- Turns the slow rotation of a gearmotor into the stroke that opens and closes a robot gripper.
- Datum: the motor unit's outer face, on its output axis.
- The output is an acetal hexagon, 5 mm across flats, from 0.5 to 3.6 mm, with a pilot on its axis for a 2.3 mm tapping screw (head 4.4 mm across, 1.9 mm high).
- The rack is acetal, module 1, 20°, and lies from 0.5 to 4.5 mm. Its pitch line is 5.3 mm from the axis. The stroke is 12.2 mm, for about 140° of turn.
- Beyond the rack the hand offers a bearing: an 8 mm bore from 5.0 mm to a ledge at 7.4 mm.
- Torque is up to 0.17 N m, when the overload clutch slips.
- 20,000 a year, greased.

A 12.2 mm stroke in 140° gives a pitch radius of 5 mm, so the pinion has 10 teeth of module 1. They are shifted out by 0.3 mm, which suits the rack's pitch line and all but avoids undercut (10 teeth need 0.42 mm to be quite free of it).

The teeth see 0.17 N m / 5 mm = 34 N. Nylon carries this on a face of 4.2 mm, slightly wider than the rack, and it runs well on acetal.

That force pushes the pinion sideways, so it gets a journal of 7.8 mm beyond the teeth, in the hand's bearing. The motor's output then doesn't carry the load alone.

A hexagon socket, 5.1 mm across flats, takes the torque. About 1.1 mm of nylon is left between its corners and the tooth roots. The screw's head seats level with the teeth's outer end, inside the hollow journal, so it adds no length.

The journal stops 0.6 mm short of the ledge. A shallow notch in its end takes the gate, so the stub doesn't rub.

The part in build123d (millimetres):

```python
"""Gripper pinion."""

import math
from build123d import *

DRAFT = 1
LOW_DRAFT = 0.5
LEAD_IN = 0.4
SMALL_CLEAR = 2.5
GATE_DIMPLE = 0.6  # sinks a gate's stub under a face that runs or seats
COARSE = 1
SHIFT = 0.3  # by which the teeth are shifted out, in modules
OUTPUT_HEX = 5
OUTPUT_STUB = 3.6
PINION_TEETH, PINION_SHANK = 10, 7.8
PINIONS = {"gripper": (0.5, 4.7, 4.7, 6.8), "plain": (3.2, 8.2, 6.2, 8.2), "elbow": (13.6, 18.6, 14.2, 18.6),
           "wrist": (3.2, 7.6, 6.2, 10.2), "shoulder": (10.4, 15.4, 12.2, 19.7)}  # teeth from, to; screw seat; end of the outer journal


def sin(degrees):
    return math.sin(math.radians(degrees))


def cos(degrees):
    return math.cos(math.radians(degrees))


def tan(degrees):
    return math.tan(math.radians(degrees))


def polar(radius, angle, centre=(0, 0)):
    return (centre[0] + radius * cos(angle), centre[1] + radius * sin(angle))


def polygon(corners):
    """A face through corners (x, y) or (x, y, fillet radius)."""
    face = Face(Wire.make_polygon([c[:2] for c in corners]))
    for x, y, radius in (c for c in corners if len(c) > 2):
        face = face.fillet_2d(radius, [face.vertices().sort_by_distance((x, y, 0))[0]])
    return face if face.normal_at().Z > 0 else -face


def rectangle(x0, x1, y0, y1, *radius):
    return polygon([(x0, y0, *radius), (x1, y0, *radius), (x1, y1, *radius), (x0, y1, *radius)])


def hexagon(flats):
    return polygon([polar(flats / 2 / cos(30), angle) for angle in range(0, 360, 60)])


def prism(face, z0, z1, draft=0):
    """The outline lies at z0 and narrows toward z1 by the draft angle; a negative angle widens it."""
    way = math.copysign(1, z1 - z0)
    solid = Solid.extrude(Pos(0, 0, z0) * face, (0, 0, z1 - z0))
    sides = [f for f in solid.faces() if abs(f.normal_at().Z) < 0.5]
    return solid.draft(sides, Plane((0, 0, z0), z_dir=(0, 0, way)), draft) if draft else solid


def peg(d, z0, z1, at=(0, 0), draft=LOW_DRAFT):
    """A round boss or hole, d across at z0, that narrows toward z1."""
    plane = Plane((at[0], at[1], z0), x_dir=(1, 0, 0), z_dir=(0, 0, z1 - z0))
    length = abs(z1 - z0)
    return Solid.make_cone(d / 2, d / 2 - length * tan(draft), length, plane) if draft else Solid.make_cylinder(d / 2, length, plane)


def turned(profile, at=(0, 0)):
    """A profile of (radius, z) or (radius, z, fillet) revolved about z."""
    return Pos(at[0], at[1]) * Solid.revolve(Plane.XZ * polygon(profile), 360, Axis.Z)


def spigot(d, z0, z1, at=(0, 0), lead=LEAD_IN, draft=0):
    """A journal, d across at its root z0, with a lead-in at its tip z1."""
    tip = d / 2 - (abs(z1 - z0) - lead) * tan(draft)
    return turned([(0, z0), (d / 2, z0), (tip, z1 - math.copysign(lead, z1 - z0)), (tip - lead, z1), (0, z1)], at)


def tooth_half_angle(module, teeth, shift, radius, backlash=0.08):
    """Half a tooth's angle at a radius; each gear is thinned by backlash x module."""
    base = module * teeth / 2 * cos(20)
    involute = lambda a: math.tan(a) - a
    pitch = (math.pi / 2 + 2 * shift * tan(20) - backlash) / teeth
    return math.degrees(pitch + involute(math.radians(20)) - involute(math.acos(min(base / radius, 1))))


def gear(module, teeth, shift, backlash=0.08, first=0, count=None):
    """A gear's outline with fully rounded roots and a tooth at the angle first; with count, a sector of so many teeth."""
    pitch = module * teeth / 2
    root, tip = pitch + (shift - 1.25) * module, pitch + (shift + (1 if teeth > 9 else 0.9)) * module
    start = max(root + 0.6 * module, pitch * cos(20))
    flank = [(r, tooth_half_angle(module, teeth, shift, r, backlash)) for r in (start, (start + tip) / 2, tip)]
    foot, step, edges = flank[0][1], 360 / teeth, []
    for k in range(count or teeth):
        mid = first + k * step
        edges += [Edge.make_three_point_arc(*(polar(r, mid + side * a) for r, a in flank)) for side in (-1, 1)]
        edges.append(Edge.make_line(polar(tip, mid - flank[-1][1]), polar(tip, mid + flank[-1][1])))
        if k + 1 != count:
            edges.append(Edge.make_three_point_arc(polar(start, mid + foot), polar(root, mid + step / 2), polar(start, mid + step - foot)))
    if count:
        edges += [Edge.make_line((0, 0), polar(start, a)) for a in (first - foot, first + (count - 1) * step + foot)]
    face = Face(Wire(edges))
    return face if face.normal_at().Z > 0 else -face


kind = "gripper"

start, end, seat, journal = PINIONS[kind]
with BuildPart() as part:
    add(prism(gear(COARSE, PINION_TEETH, SHIFT), start, end))
    if start > 0.5:
        add(spigot(PINION_SHANK, start, 0.5, lead=0.2, draft=LOW_DRAFT))
    if journal > end:
        add(spigot(PINION_SHANK, end, journal, lead=0.3, draft=DRAFT))
        add(prism(rectangle(0, PINION_SHANK, -0.9, 0.9), journal - GATE_DIMPLE, journal), mode=Mode.SUBTRACT)
    add(prism(hexagon(OUTPUT_HEX + 0.1), 0.5, OUTPUT_STUB, LOW_DRAFT), mode=Mode.SUBTRACT)
    add([peg(SMALL_CLEAR, seat, OUTPUT_STUB, draft=-LOW_DRAFT), peg(4.7, seat, journal, draft=-DRAFT)], mode=Mode.SUBTRACT)

result = part.part
```
